A parking jack's square post slides in a 160 mm square sleeve, and while its pins are out something above the sleeve must keep it upright and carry the hand winch that moves it. Measure from the sleeve's top and axis. The post is 140 mm square, its axis 6 mm to one side, and its top stands 730 mm up when the jack is stowed. Its pin holes then lie at 110, 310 and 510 mm, and the crew must see them to line them up. The winch sits on the outward face with bolts at 185 and 355 mm, and lifts about 50 kg. Lashing hooks need an eye near the top. The place is muddy; 24 are made a year.

The post needs guiding, not clamping, so a channel open at the back will do. I fold it from 2.5 mm S355, 160 mm wide outside, so that its walls land on the sleeve's walls for welding. It is 820 mm high, 90 mm above the stowed post. Inside it is 155 mm wide. With the post off-centre that leaves 1.5 mm on one side and 13.5 on the other, and 7.5 mm to the web.

The web is the flat face for the winch's pads. Sight holes of 34 mm in both flanges, at 110, 310 and 510 mm, show the post's pin holes. At the top a notch 70 mm deep leaves two ears on each flange, each with a 20 mm lashing eye. These eyes set the channel's height. They span 775 to 795 mm, 45 mm clear above the stowed post, so a hook has room to pass through and turn down. A channel of 760 mm also covers the post, but puts the eyes at 715 to 735 mm, where the post, 1.5 or 13.5 mm behind them, blocks all but their top 5 mm. All cut-outs are lasered in the flat, and two bends finish the part.

CAD program (build123d, mm):

```python
"""Jack guide."""

import math
from build123d import *

JACK_SLEEVE = (160, 160, 4)
JACK_SLEEVE_LENGTH = 580
JACK_HOLE_PITCH = 200
JACK_GUIDE_T, JACK_GUIDE_H, JACK_GUIDE_BACK, JACK_EAR, JACK_SIGHT_HOLE = 2.5, 820, -62, (48, 70, 20), 34
JACK_GUIDE = [(x, s * (JACK_SLEEVE[1] - JACK_GUIDE_T) / 2) for s in (-1, 1) for x in (JACK_GUIDE_BACK, (JACK_SLEEVE[0] - JACK_GUIDE_T) / 2)[::-s]]
UNDER = (Align.CENTER, Align.CENTER, Align.MAX)
X, Y, Z = Vector(1, 0, 0), Vector(0, 1, 0), Vector(0, 0, 1)


def at(origin, z=Z, x=X):
    """A place by its origin and the ways its z and x point."""
    return Plane(origin, x_dir=x, z_dir=z).location


def facing_y(x, y, z):
    return at((x, y, z), -Y, X)


def rounded_path(points, radii, closed=False):
    """Straights through the points, with an arc of the given radius at each corner."""
    points, corners = [Vector(p) for p in points], []
    for k, (p, r) in enumerate(zip(points, radii)):
        if not r or not closed and k in (0, len(points) - 1):
            corners.append([p])
            continue
        a, b = (points[k - 1] - p).normalized(), (points[(k + 1) % len(points)] - p).normalized()
        half = math.acos(a.dot(b)) / 2
        corners.append([p + a * (r / math.tan(half)), p + (a + b).normalized() * (r / math.sin(half) - r), p + b * (r / math.tan(half))])
    edges = []
    for k, corner in enumerate(corners):
        if len(corner) == 3:
            edges.append(Edge.make_three_point_arc(*corner))
        if closed or k + 1 < len(corners):
            edges.append(Edge.make_line(corner[-1], corners[(k + 1) % len(corners)][0]))
    return Wire(edges)


def outline(corners, radius=0):
    """A face in the xy plane that looks up."""
    if sum(a[0] * b[1] - a[1] * b[0] for a, b in zip(corners, corners[1:] + corners[:1])) < 0:
        corners = corners[::-1]
    return Face(rounded_path([c[:2] for c in corners], [c[2] if len(c) > 2 else radius for c in corners], closed=True))


def rectangle(length, width, radius=3, centre=(0, 0)):
    return outline([(centre[0] + a * length / 2, centre[1] + b * width / 2) for a, b in ((-1, -1), (1, -1), (1, 1), (-1, 1))], radius)


def bend_radius(t):
    return 1.5 * t


def fold_section(middle, t, rolled=None):
    """The section of a sheet that is folded, or rolled to that radius, from its middle line."""
    points, left, right, r = [Vector(p) for p in middle], [], [], rolled or bend_radius(t)
    ways = [(b - a).normalized() for a, b in zip(points, points[1:])]
    for p, a, b in zip(points, ways[:1] + ways, ways + ways[-1:]):
        shift, turn = Z.cross(a + b) * (t / 2 / (1 + a.dot(b))), a.cross(b).Z
        radii = (0, 0) if abs(turn) < 1e-9 else (r, r + t)[::1 if turn > 0 else -1]
        left.append(((p + shift).X, (p + shift).Y, radii[0]))
        right.append(((p - shift).X, (p - shift).Y, radii[1]))
    return outline(left + right[::-1])


def cut_through(*sketches, reach=100):
    for sketch in sketches:
        extrude(sketch, reach, both=True, mode=Mode.SUBTRACT)


def holes(points, d, depth=None, place=Location(), reach=400):
    """Holes along z of the place: blind ones go down from it, the others right through."""
    with Locations(*[place * Pos(*p) for p in points]):
        Cylinder(d / 2, depth or 2 * reach, align=UNDER if depth else Align.CENTER, mode=Mode.SUBTRACT)


with BuildPart() as p:
    extrude(fold_section(JACK_GUIDE, JACK_GUIDE_T), JACK_GUIDE_H)
    wide, high, eye = JACK_EAR
    back, front, side = JACK_GUIDE_BACK, JACK_SLEEVE[0] / 2, facing_y(0, 0, 0)
    cut_through(side * rectangle(front - back - 2 * wide, 2 * high, 15, ((front + back) / 2, JACK_GUIDE_H)))
    holes([(x, JACK_GUIDE_H - high / 2) for x in (back + wide / 2, front - wide / 2 - 3)], eye, place=side)  # lashing eyes, clear above the stowed post
    holes([(0, k * JACK_HOLE_PITCH - JACK_SLEEVE_LENGTH / 2) for k in range(2, 5)], JACK_SIGHT_HOLE, place=side)

result = p.part
```
